This wheel carries a 1,900 kg robot on the inside of its rubber track.

- Datum: the wheel's mid-plane and axis.
- Track: its running face lies at 65 mm radius. Two rows of guide horns, 16 to 34 mm either side of the mid-plane, reach 20 mm inwards.
- Bearings: two 25 × 62 × 17 mm ball bearings on a fixed axle, their inner faces 60 mm from the mid-plane.
- Seals: one 35 × 62 × 7 mm shaft seal outside each bearing. Grease fills the space between.
- Room: frame plates stand 95 mm either side of the mid-plane. One wheel a side carries the track's upper run, and a web between the plates stands 65 mm ahead of that wheel's axis.
- Load: 9.3 kN when the robot rests on one wheel a side.
- Speed: about 250 rpm, in mud and grit.
- 560 a year.

Two treads with a deep waist between them suit this track: the treads press on the belt while the horns run through the middle. The waist is 76 mm across, which leaves 7 mm under the horn tips and about 3 mm beside them. Turning that groove from solid bar would waste much metal. At 560 a year a sand-casting pattern pays, and ductile iron takes knocks from stones.

The treads are 130 mm across and reach 77 mm from the middle. Smaller hubs run on to 85 mm, 10 mm short of the frame plates. Each end is bored to 61.98 mm for a light press on the bearing. The same bore runs out to the face and takes the seal, so one cut makes both seats. Between them the bore drops to 52 mm, which gives each outer ring a 5 mm shoulder and leaves room for grease. Under the waist 12 mm of iron remains.

The frame leaves the upper wheel no running gap: its treads, 65 mm in radius, touch the web 65 mm ahead of its axis. A smaller wheel would fall short of the track's running face, so the cure lies in the frame. The frame plates' designer is asked to move that wheel's axle holes 10 mm back in both plates before they are cut. That opens a 10 mm gap, as much as the hubs have beside the plates, and one wheel still serves every place.

The model, in FreeCAD:

```python
"""Roller."""

import math

import FreeCAD as App
import Part
from FreeCAD import Vector

LEAD_IN = 1
PRESS = 0.02
HORN_Y = (16, 34)
ROLLER_D = 130
ROLLER_W = 170
ROLLER_BEARING = (25, 62, 17)
ROLLER_SEAL = (35, 62, 7)  # DIN 3760 AS; the roller is packed with grease between its two
ROLLER_SEAT = ROLLER_W / 2 - ROLLER_SEAL[2] - LEAD_IN - ROLLER_BEARING[2]


def outline(*corners):
    """A polygon of corners (x, z), or (x, z, radius) where they are rounded."""
    points, turns = [Vector(c[0], 0, c[1]) for c in corners], []
    for k, (corner, p) in enumerate(zip(corners, points)):
        if len(corner) < 3:
            turns.append([p])
            continue
        a, b = (points[k - 1] - p).normalize(), (points[(k + 1) % len(points)] - p).normalize()
        half, r = a.getAngle(b) / 2, corner[2]
        reach = r / math.tan(half)
        middle = (a + b).normalize() * (r / math.sin(half) - r)
        turns.append([p + a * reach, p + middle, p + b * reach])
    edges = []
    for before, turn in zip([turns[-1], *turns], turns):
        if (turn[0] - before[-1]).Length > 1e-6:
            edges.append(Part.LineSegment(before[-1], turn[0]).toShape())
        if len(turn) > 1:
            edges.append(Part.Arc(*turn).toShape())
    return Part.Face(Part.Wire(edges))


def section(*corners):
    """Half the section of a round piece: corners (diameter, z), or (diameter, z, chamfer)."""
    points, cut = [Vector(c[0] / 2, 0, c[1]) for c in corners], []
    for k, (corner, p) in enumerate(zip(corners, points)):
        if len(corner) > 2:
            for q in (points[k - 1], points[(k + 1) % len(points)]):
                cut.append(p + (q - p).normalize() * corner[2])
        else:
            cut.append(p)
    return Part.Face(Part.makePolygon([*cut, cut[0]]))


def turned(face):
    return face.revolve(Vector(0, 0, 0), Vector(0, 0, 1), 360)


def both_ends(*half):
    """The corners of a section, and their mirror image below z = 0."""
    return [*half, *((d, -z, *c) for d, z, *c in half[::-1])]


def roller_waist():
    """The cast groove that clears the track's horns."""
    return turned(outline(*both_ends((ROLLER_D / 2 + 10, HORN_Y[1] + 11), (38, HORN_Y[1] + 1, 4))))


def roller_blank():
    end, seat = ROLLER_W / 2, ROLLER_BEARING[1]
    return turned(section(*both_ends(
        (seat - 10, ROLLER_SEAT),
        (seat - PRESS, ROLLER_SEAT),
        (seat - PRESS, end, LEAD_IN),
        (84, end, LEAD_IN),
        (84, end - 8),
        (ROLLER_D, end - 8, 3),
    )))


def make_roller():
    return roller_blank().cut(roller_waist())


result = make_roller()
Part.show(result)
```
